- The part closes the back of a stepper motor and holds its rear bearing. Datum: the stator's rear face and the shaft axis; depths run backward.
- Stator: 86 mm square with notched corners; 48 mm bore (±0.008) for centring.
- Bearing: 35 × 11 mm, depth 0.4 to 11.4, within 0.02 mm position of the bore. Behind it come a shim, 0.8 mm nominal and picked for each motor from 0.4 to 1.6, and a wave washer, 1.2 mm high as fitted, pressing with 90 N.
- Shaft tail ends at depth 12.4. The rotor's face is 2.5 mm in front of the datum.
- Wiring reaches depth 15.2, between diameters 53.9 and 78; its joint board is cut flat toward the grommet, 37 mm from the axis. A 0.25 mm insulating film is glued to the room's floor behind it.
- Four M4 screws arrive at (24.5, 38) mm, seen from the stator with the grommet up, and its quarter turns, reaching depth 6.75.
- A rubber grommet slides in from the stator side, mid-top; its neck is 11.2 mm wide there, narrows by 3° a side and suits a wall of about 2.6 mm.
- An M3 earth lug goes beside the grommet, on an M3 × 4 screw; no opening into the motor (IP40).
- Radial load 134 N. Quantity: 30,000 a year.

Everything enters from the stator side, so the casting die can form room, pocket and grommet slot in one pull. A380 suits that, with 2.5° of draft inside and 1.5° outside.

The room is 15.5 mm deep and leaves a 2.5 mm back wall. Wiring and film take 15.45 mm of it; should a casting come out shallower, the leads, which reach deepest, give against the film. The 48 mm spigot, mating face and bearing pocket are turned in one chucking for the 0.02 mm position. The pocket is 13.4 mm deep: bearing, 0.8 mm shim and washer end exactly there, and where a motor's lengths differ, the picked shim makes it up. A 28 mm hollow behind it leaves the shaft's tail 3.1 mm free.

The M4 holes are tapped 9.5 mm deep, so the screws clamp before they bottom. The lead slot is 11 mm wide at its mouth, 0.2 less than the rubber.

The M3 earth hole is 4 mm deep, more than the wall. A rib behind it leaves about 0.8 mm of metal and keeps it blind. That holds for a flat-bottomed hole only: an ordinary drill's 118° point goes 0.75 mm deeper and would leave about 0.1 mm, so the hole must be finished with a flat-ended 2.5 mm drill.

The model, in build123d:

```python
"""Rear bell. z = 0 is the mating face and z points to the stator, so depths are negative; y points to the grommet."""

import math
from build123d import *

FRAME = 86
FRONT_L, STACK_L, REAR_L = 14, 35, 18
NOTCH_AT, LOBE_R = 29.5, 5
TIE_X, TIE_Y = NOTCH_AT - LOBE_R, FRAME / 2 - LOBE_R
EDGE = 0.5
EARTH_D, EARTH_X, EARTH_AT = 3, -11, 9
EARTH_PITCH, EARTH_DRILL_D, EARTH_TAP_DEPTH, EARTH_DEPTH = 0.5, 2.5, 3.2, 4  # its thread and depth
EARTH_BOSS_W, EARTH_BOSS_Y = 6.4, 37.6
SCREW_D = 4
TAP_DRILL_D = 3.3
TAP_DEPTH = 9.5
TAP_DRILL_DEPTH = 12.5
BEARING_D = 35
BEARING_W = 11
POCKET_D = 35.008
RELIEF_D = 28
FRONT_POCKET_AT = 2.5
WAVE_ROOM = 1.2
SHIM_T = 0.8
STOCK = 0.5  # left on the faces that are turned
DRAFT_OUT, DRAFT_IN, CAST_R = 1.5, 2.5, 1
ROOM_FLATS, ROOM_CORNERS, ROOM_R = 81, 80, 4  # octagonal room for the coil heads
REAR_WALL = 2.5
SPIGOT_H, SPIGOT_RUN = 1.5, 0.5
LOBE_CORE_D, LOBE_CORE_DEPTH = 4.5, 9
LEAD_IN = 0.4
BORE_D = 48
SHOE_D = 54
CORE_L = 13.5
MAGNET_T = 3
GLUE_LINE = 0.05
SHOULDER_L = 2.9
LEAD_SLOT_W, LEAD_SLOT_DRAFT = 11, 3
COLLAR_W = MAGNET_T + 2 * GLUE_LINE
ROTOR_L = 2 * CORE_L + COLLAR_W
FRONT_SHOULDER = FRONT_POCKET_AT + BEARING_W
REAR_SHOULDER = FRONT_SHOULDER + ROTOR_L + 2 * SHOULDER_L
REAR_AT = FRONT_L + STACK_L
REAR_BEARING_END = REAR_SHOULDER + BEARING_W
REAR_POCKET_DEPTH = REAR_BEARING_END + SHIM_T + WAVE_ROOM - REAR_AT
REAR_ROOM_DEPTH = REAR_L - REAR_WALL
SPIGOT_D = BORE_D  # a transition fit, 0.016 loose to 0.016 tight
TIES = [(TIE_X, TIE_Y), (-TIE_Y, TIE_X), (-TIE_X, -TIE_Y), (TIE_Y, -TIE_X)]
SPARE_LOBES = [(y, x) for x, y in TIES]


def tan(degrees):
    return math.tan(math.radians(degrees))


def section(points):
    """A half section from (radius, z) points, to be revolved about z."""
    with BuildSketch(Plane.XZ) as half:
        Polygon(*points, align=None)
    return half.sketch


def drafted(sketch, z, to, angle):
    """A sketch at height z, extruded to another height with its walls leaning in by the draft angle."""
    way = (0, 0, 1 if to > z else -1)
    solids = []
    for face in sketch.faces():
        with BuildPart() as prism:
            extrude(Pos(0, 0, z) * face, abs(to - z), dir=way)
            draft(prism.faces().filter_by(Plane.XY, reverse=True), Plane((0, 0, z), z_dir=way), angle)
        solids += prism.solids()
    return solids


def body_outline():
    """The square with its corners notched for the heads of the mounting bolts."""
    with BuildSketch() as outline:
        Rectangle(FRAME, 2 * NOTCH_AT)
        Rectangle(2 * NOTCH_AT, FRAME)
        fillet(outline.vertices(), LOBE_R)
    return outline.sketch


def room_outline():
    with BuildSketch() as room:
        Rectangle(ROOM_FLATS, ROOM_FLATS)
        Rectangle(ROOM_CORNERS, ROOM_CORNERS, rotation=45, mode=Mode.INTERSECT)
        fillet(room.vertices(), ROOM_R)
    return room.sketch


def coil_room(depth):
    """What the die's core leaves hollow in a bell, from the mating face (z = 0) down, round the bearing boss."""
    top = SPIGOT_H + STOCK
    with BuildPart() as room:
        add(drafted(room_outline(), STOCK, -depth, DRAFT_IN))
        boss_r = (SPIGOT_D + STOCK) / 2
        revolve(section([(0, top), (boss_r, top), (boss_r + (top + depth) * tan(DRAFT_IN), -depth), (0, -depth)]), Axis.Z, mode=Mode.SUBTRACT)
        fillet(room.edges().group_by(Axis.Z)[0], CAST_R)
    return room.part


def spigot_blank():
    """The bearing boss where it stands above the mating face, as cast."""
    boss_r = (SPIGOT_D + STOCK) / 2
    return section([(0, STOCK), (boss_r + SPIGOT_H * tan(DRAFT_IN), STOCK), (boss_r, STOCK + SPIGOT_H), (0, STOCK + SPIGOT_H)])


def cored_pocket(depth):
    """The bearing pocket as cast, with its stock."""
    top, mouth_r = SPIGOT_H + STOCK, (BEARING_D - STOCK) / 2
    with BuildPart() as pocket:
        with BuildSketch(Plane.XY.offset(top)):
            Circle(mouth_r)
        extrude(amount=STOCK - depth - top, taper=DRAFT_IN)
        fillet(pocket.edges().sort_by(Axis.Z)[0], CAST_R)
    return pocket.part


def pocket_relief(depth, to):
    """The cast hollow in the pocket's floor, behind the shaft's tail."""
    with BuildPart() as relief:
        with BuildSketch(Plane.XY.offset(STOCK - depth)):
            Circle(RELIEF_D / 2)
        extrude(amount=depth - STOCK - to, taper=4 * DRAFT_IN)
        fillet(relief.edges().sort_by(Axis.Z)[0], 0.6)
    return relief.part


def lobe_core(d):
    """The die's pin that keeps a corner lobe from being a lump."""
    r = d / 2
    return section([(0, STOCK), (r, STOCK), (r - (LOBE_CORE_DEPTH + STOCK) * tan(DRAFT_IN + 0.5), -LOBE_CORE_DEPTH), (0, -LOBE_CORE_DEPTH)])


def inner_turning(depth):
    """What one chucking takes off a bell: mating face, spigot (it centres in the stator's bore) and bearing pocket (6202)."""
    spigot_r, pocket_r, clear = SPIGOT_D / 2, POCKET_D / 2, SPIGOT_H + 2 * STOCK
    return section([(0, clear), (FRAME, clear), (FRAME, 0), (SHOE_D / 2, 0), (SHOE_D / 2, -SPIGOT_RUN), (spigot_r, -SPIGOT_RUN),
                    (spigot_r, SPIGOT_H - LEAD_IN), (spigot_r - LEAD_IN, SPIGOT_H), (pocket_r + LEAD_IN, SPIGOT_H),
                    (pocket_r, SPIGOT_H - LEAD_IN), (pocket_r, -depth), (0, -depth)])


def lead_slot(grow=0):
    """The slot for the grommet, seen from above: open toward the stack (y = 0), closed at the room's floor."""
    mouth = LEAD_SLOT_W / 2 + grow
    floor = mouth - REAR_ROOM_DEPTH * tan(LEAD_SLOT_DRAFT)
    over = mouth + STOCK * tan(LEAD_SLOT_DRAFT)
    with BuildSketch() as slot:
        Polygon((-over, STOCK), (-floor, -REAR_ROOM_DEPTH), (floor, -REAR_ROOM_DEPTH), (over, STOCK), align=None)
        fillet(slot.vertices().group_by(Axis.Y)[0], CAST_R)
    return slot.sketch


def rear_bell_casting():
    """Origin on the mating face, where the die parts."""
    with BuildPart() as casting:
        add(drafted(body_outline(), STOCK, -REAR_L, DRAFT_OUT))
        fillet(casting.edges().group_by(Axis.Z)[0], EDGE)
        add(coil_room(REAR_ROOM_DEPTH), mode=Mode.SUBTRACT)
        revolve(spigot_blank(), Axis.Z)
        # Rib behind the earth hole, which keeps it blind
        with BuildSketch(mode=Mode.PRIVATE) as rib:
            with Locations((EARTH_X, EARTH_BOSS_Y)):
                RectangleRounded(EARTH_BOSS_W, FRAME / 2 - CAST_R - EARTH_BOSS_Y, CAST_R, align=(Align.CENTER, Align.MIN))
        add(drafted(rib.sketch, -REAR_ROOM_DEPTH, EARTH_D - EARTH_AT, DRAFT_IN))
        add(cored_pocket(REAR_POCKET_DEPTH), mode=Mode.SUBTRACT)
        add(pocket_relief(REAR_POCKET_DEPTH, REAR_ROOM_DEPTH), mode=Mode.SUBTRACT)
        extrude(Plane.XZ.offset(2 - ROOM_FLATS / 2) * lead_slot(), FRAME - ROOM_FLATS + 2, dir=(0, 1, 0), mode=Mode.SUBTRACT)
        for x, y in SPARE_LOBES:
            revolve(Pos(x, y) * lobe_core(LOBE_CORE_D), Axis((x, y, 0), (0, 0, 1)), mode=Mode.SUBTRACT)
    return casting.part


EARTH_FACE = FRAME / 2 - (EARTH_AT + STOCK) * tan(DRAFT_OUT)

with BuildPart() as bell:
    add(rear_bell_casting())
    revolve(inner_turning(REAR_POCKET_DEPTH), Axis.Z, mode=Mode.SUBTRACT)
    with Locations(*TIES):
        CounterSinkHole(SCREW_D / 2, SCREW_D / 2 + LEAD_IN, TAP_DEPTH, counter_sink_angle=90)
        Hole(TAP_DRILL_D / 2, TAP_DRILL_DEPTH)
    tap_r, drill_r, mouth_r = EARTH_D / 2, EARTH_DRILL_D / 2, EARTH_D / 2 + EARTH_PITCH / 2
    earth = Plane((EARTH_X, EARTH_FACE, -EARTH_AT), z_dir=(0, 1, 0))
    revolve(earth * section([(0, EDGE), (mouth_r + EDGE, EDGE), (tap_r, tap_r - mouth_r), (tap_r, -EARTH_TAP_DEPTH), (drill_r, -EARTH_TAP_DEPTH),
                             (drill_r, -EARTH_DEPTH), (0, -EARTH_DEPTH)]), Axis(earth.origin, earth.z_dir), mode=Mode.SUBTRACT)

result = bell.part
```
